A motor's hollow rotor is open at one end, so that a roller screw's nut can be put in and taken out. Design the piece that closes it, holds the nut tight and carries the second bearing.

Measured along the axis, the nut (24 mm diameter) ends at 3. The rotor's bore is 24.04 mm up to 4, then M25 × 1 to its mouth at 8.9. A 17 mm bore bearing sits from 26 to 38. Between them, an encoder reader with a 23.5 mm hole fills 9.4 to 11. After it comes a brake whose hub slides on from the bearing's side: bore 22 mm with two flats 20 apart, from 13.5 to 25.5, and 0.5 N m.

The 10 mm screw passes through the middle. The nut pushes 3.3 kN towards this bearing. The unit runs dry, and 120 are made a year.

Thrust should go from nut to bearing without relying on the thread. The piece therefore touches the nut at 3 and the bearing at 26, and carries the 3.3 kN as a column. The M25 × 1 thread only clamps the nut. A 24 mm pilot, 1.5 mm long, enters the rotor's bore first and centres the journal.

From 8.9 to 26 the body is 22 mm, which passes the encoder reader with 0.75 mm a side. Two flats 20 mm apart are milled from 13.5 on. They take the spanner when the piece is screwed in, and afterwards the brake's hub, so no key is needed. The 17 mm journal lies inside the flats and stays round.

An 11 mm bore clears the screw. Journal, thread and pilot are turned in one chucking from 303 stainless, so that the second bearing runs true with the first.

CAD program (build123d, mm):

```python
"""Rotor end. Screwed into the rotor shaft, where it clamps the nut; its flats take the spanner, and then the brake's hub."""

from collections import namedtuple
from build123d import *

LEAD_IN = 0.5
NO_ROOM = 200  # a cut that runs out of the piece
Bearing = namedtuple("Bearing", "bore outer width")
SEAT_PLAY = 0.01
MASTER_JOINT = 26
ROTOR_BEARING = Bearing(17, 40, 12)  # 7203 B
SCREW_BORE = 11
NUT_D = 24
NUT_Z = -24
NUT_LONG = 27
END_THREAD = 25
END_PILOT = 1.5
NUT_END = NUT_Z + NUT_LONG
BRAKE_LONG = 15
READER_THICK = 1.6
READER_GAP = 0.5
HUB_D, HUB_SEAT, HUB_FLATS, HUB_Z = 26, 22, 20, 13.5  # the brake's hub slides on two flats
READER_Z = MASTER_JOINT - BRAKE_LONG - READER_THICK
ROTOR_TOP = READER_Z - READER_GAP


def outline(*points, plane=Plane.XY):
    """A sketch through points; a third figure breaks that corner with a chamfer, or with a radius if it is negative."""
    with BuildSketch() as sketch:
        Polygon(*[p[:2] for p in points], align=None)
        for x, y, size in (p for p in points if len(p) > 2):
            corner = sketch.vertices().sort_by_distance((x, y, 0))[0]
            chamfer(corner, size) if size > 0 else fillet(corner, -size)
    return plane * sketch.sketch


def half_section(*points):
    """The half section of a turned piece, through points (radius, z)."""
    return outline(*points, plane=Plane.XZ)


def hub_flats(z, play=0.0):
    with BuildSketch(Plane.XY.offset(z)) as sketch:
        Rectangle(2 * HUB_D, 2 * HUB_D)
        Rectangle(HUB_FLATS + play, 2 * HUB_D, mode=Mode.SUBTRACT)
    return sketch.sketch


journal, end, thread = (ROTOR_BEARING.bore - SEAT_PLAY) / 2, MASTER_JOINT + ROTOR_BEARING.width, NUT_END + END_PILOT
with BuildPart() as plug:
    revolve(half_section((SCREW_BORE / 2, NUT_END), (NUT_D / 2, NUT_END), (NUT_D / 2, thread), (END_THREAD / 2, thread), (END_THREAD / 2, ROTOR_TOP, 0.7),
            (HUB_SEAT / 2, ROTOR_TOP), (HUB_SEAT / 2, MASTER_JOINT, 0.3), (journal, MASTER_JOINT), (journal, end, LEAD_IN), (SCREW_BORE / 2, end)), Axis.Z)
    extrude(hub_flats(HUB_Z), NO_ROOM, mode=Mode.SUBTRACT)

result = plug.part
```
